In a robot's hollow forearm a motor is plugged in by hand through a window, which this part then closes. The window is 66 mm across the arm and 130 mm along it, with 16 mm corners, in a flat milled face that leaves about 15 mm of metal all round. From the window's middle, M5 threads lie 40 mm to each side, at −66, 0 and +66 mm along the arm. A rubber gasket, 1.5 mm thick, lies between and is to be squeezed to about 1.2 mm. Oily mist and dust must stay out while the forearm turns; nothing else loads the part. It is taken off only for service, and 1,500 a year are needed.

Sealing decides this part. It must press a soft gasket evenly between screws that are 66 mm apart along the arm and 80 mm apart across its ends. A flat plate of 3 mm S235 is stiff enough to squeeze 0.3 mm out of soft rubber over such spans without any fold or rib.

The plate is 96 × 160 mm, which covers the 15 mm rim on all sides, so the whole gasket is pressed and no edge of it lies open. Corners have an 8 mm radius, so nothing sharp stands out from the turning arm.

Six holes of 5.5 mm let the M5 screws find their threads through the gasket. Laser cutting makes outline and holes in one step, and paint protects the steel.

The model, in build123d:

```python
"""Window cover."""

from dataclasses import dataclass
from math import acos, atan2, cos, degrees, hypot, radians, sin, tan
from build123d import *

UP = Vector(0, 0, 1)
REAR = Vector(1, 0, 0)
FAR = Vector(0, 1, 0)
ORIGIN = Vector(0, 0, 0)
STOCK = 3  # machining allowance on castings
LEAD_IN = 0.8


def on(way, point=ORIGIN, turn=0):
    """The place at a point whose z points that way."""
    across = FAR if abs(way.X) > 0.99 else REAR - way * way.X
    return Location(Plane(Vector(point), x_dir=across, z_dir=way)) * Rot(0, 0, turn)


def polar(radius, angle, about=(0, 0)):
    return about[0] + radius * cos(radians(angle)), about[1] + radius * sin(radians(angle))


@dataclass
class Holes:
    """Holes that open toward `way`. sink: diameter and height of a spot face or counterbore above the points."""

    name: str
    way: Vector
    points: list
    d: float
    depth: float
    kind: str = "drill"
    through: bool = True
    sink: tuple = None
    pitch: float = 0

    def places(self, lift=0):
        return [on(self.way, Vector(p) + self.way * lift) for p in self.points]

    @property
    def drill(self):
        return self.d - self.pitch - 0.3 * (self.kind == "ream")

    @property
    def run_out(self):
        """How much deeper than its tap or reamer a blind hole is drilled."""
        return 2 if self.kind == "ream" else 2 * self.pitch

    def voids(self):
        steps = [(self.d, -self.depth, self.depth)]
        if self.run_out and not self.through:
            steps.append((self.drill, -self.depth - self.run_out, self.run_out))
        if self.sink:
            steps.append((self.sink[0], 0, self.sink[1]))
        return [at * Pos(0, 0, z) * Solid.make_cylinder(d / 2, h) for at in self.places() for d, z, h in steps]

    def threads(self):
        return [thread(False, self.d, self.pitch, Vector(p), Vector(p) - self.way * self.depth) for p in self.points]


def thread(male, d, pitch, start, end):
    return {"male": male, "d": d, "pitch": pitch, "from": list(start), "to": list(end)}


@dataclass
class Seat:
    """A round recess or facing: its floor's middle, diameter and height. hole: what is open before it is cut."""

    name: str
    way: Vector
    floor: tuple
    d: float
    height: float
    hole: float = 0
    fit: bool = False
    lead_in: float = LEAD_IN

    def voids(self):
        r, h = self.d / 2, self.height
        mouth = [(r, h - self.lead_in), (r + self.lead_in, h)] if self.fit else [(r, h)]
        return [spun(self.way, self.floor, [(0, 0), (r, 0), *mouth, (0, h)])]


@dataclass
class Flat:
    """A milled flat or keyseat: its floor's middle, length, width, height and corner radius."""

    name: str
    way: Vector
    floor: tuple
    length: float
    width: float
    height: float = STOCK + 1
    corner: float = 31.5

    def voids(self):
        with BuildPart() as void:
            with BuildSketch(Plane(on(self.way, self.floor))):
                short, long = sorted((self.length, self.width))
                if short > 2 * self.corner:
                    RectangleRounded(self.length, self.width, self.corner)
                else:
                    SlotOverall(long, short, rotation=90 * (self.width > self.length))
            extrude(amount=self.height)
        return [void.part]


@dataclass
class Sheet:
    """A flat cut piece on z = 0: corners (x, y, radius), holes (x, y, diameter), windows (x, y, length, width, radius)."""

    thickness: float
    corners: list
    holes: list = ()
    windows: list = ()
    threads: list = ()  # x, y, size
    openings: list = ()  # corners of each


def tangents(circles):
    """The angle of the outward normal of each straight that joins one circle to the next."""
    return [
        degrees(atan2(b[1] - a[1], b[0] - a[0]) - acos((a[2] - b[2]) / hypot(b[0] - a[0], b[1] - a[1])))
        for a, b in zip(circles, circles[1:] + circles[:1])
    ]


def cornered(circles, inset=0):
    """The outline round circles, as corners (x, y, radius)."""
    normals, corners = tangents(circles), []
    for k, (u, v, radius) in enumerate(circles):
        half = (normals[k] - normals[k - 1]) % 360 / 2
        corners.append((*polar((radius - inset) / cos(radians(half)), normals[k] - half, (u, v)), radius - inset))
    return corners


def square(length, width, radius, about=(0, 0)):
    u, v = length / 2 - radius, width / 2 - radius
    return [(about[0] + a * u, about[1] + b * v, radius) for a, b in ((1, 1), (-1, 1), (-1, -1), (1, -1))]


WINDOW = (66, 130)
WINDOW_RIM = 15
WINDOW_PAD = [size + 2 * WINDOW_RIM for size in WINDOW]
WINDOW_SCREWS = [(x, y) for x in (-40, 40) for y in (-66, 0, 66)]
WINDOW_COVER = Sheet(3, cornered(square(*WINDOW_PAD, 8)), [(*p, 5.5) for p in WINDOW_SCREWS])


def rounded(corners):
    """A face on XY through corners (x, y) or (x, y, radius)."""
    points, runs = [Vector(c[0], c[1]) for c in corners], []
    for k, corner in enumerate(corners):
        here, radius = points[k], corner[2] if len(corner) > 2 else 0
        back, ahead = (points[k - 1] - here).normalized(), (points[(k + 1) % len(points)] - here).normalized()
        if radius:
            half = radians(back.get_angle(ahead)) / 2
            crown = here + (back + ahead).normalized() * (radius / sin(half) - radius)
            runs.append([here + back * (radius / tan(half)), crown, here + ahead * (radius / tan(half))])
        else:
            runs.append([here])
    edges = []
    for run, following in zip(runs, runs[1:] + runs[:1]):
        if len(run) == 3:
            edges.append(Edge.make_three_point_arc(*run))
        if (following[0] - run[-1]).length > 1e-6:
            edges.append(Edge.make_line(run[-1], following[0]))
    return Face(Wire(edges))


def spun(way, point, corners):
    """Corners (radius, height, blend) revolved about the way through a point."""
    return on(way, point, 17) * Solid.revolve(Plane.XZ * rounded(corners), 360, Axis.Z)


def cut(*shapes):
    add(list(shapes), mode=Mode.SUBTRACT)


def machined(blank, cuts):
    """A blank less its seats, flats and holes."""
    with BuildPart() as piece:
        add(blank)
        for kind in (Flat, Seat, Holes):
            if voids := [void for feature in cuts if isinstance(feature, kind) for void in feature.voids()]:
                cut(*voids)
    return piece.part


shape = WINDOW_COVER
cuts = ()

with BuildPart() as piece:
    with BuildSketch():
        add(rounded(shape.corners))
        for x, y, d in [*shape.holes, *shape.threads]:
            with Locations((x, y)):
                Circle(d / 2, mode=Mode.SUBTRACT)
        for x, y, length, width, radius in shape.windows:
            with Locations((x, y)):
                RectangleRounded(length, width, radius, mode=Mode.SUBTRACT)
        for corners in shape.openings:
            add(rounded(corners), mode=Mode.SUBTRACT)
    extrude(amount=shape.thickness, dir=UP)

result = machined(piece.part, cuts)
```
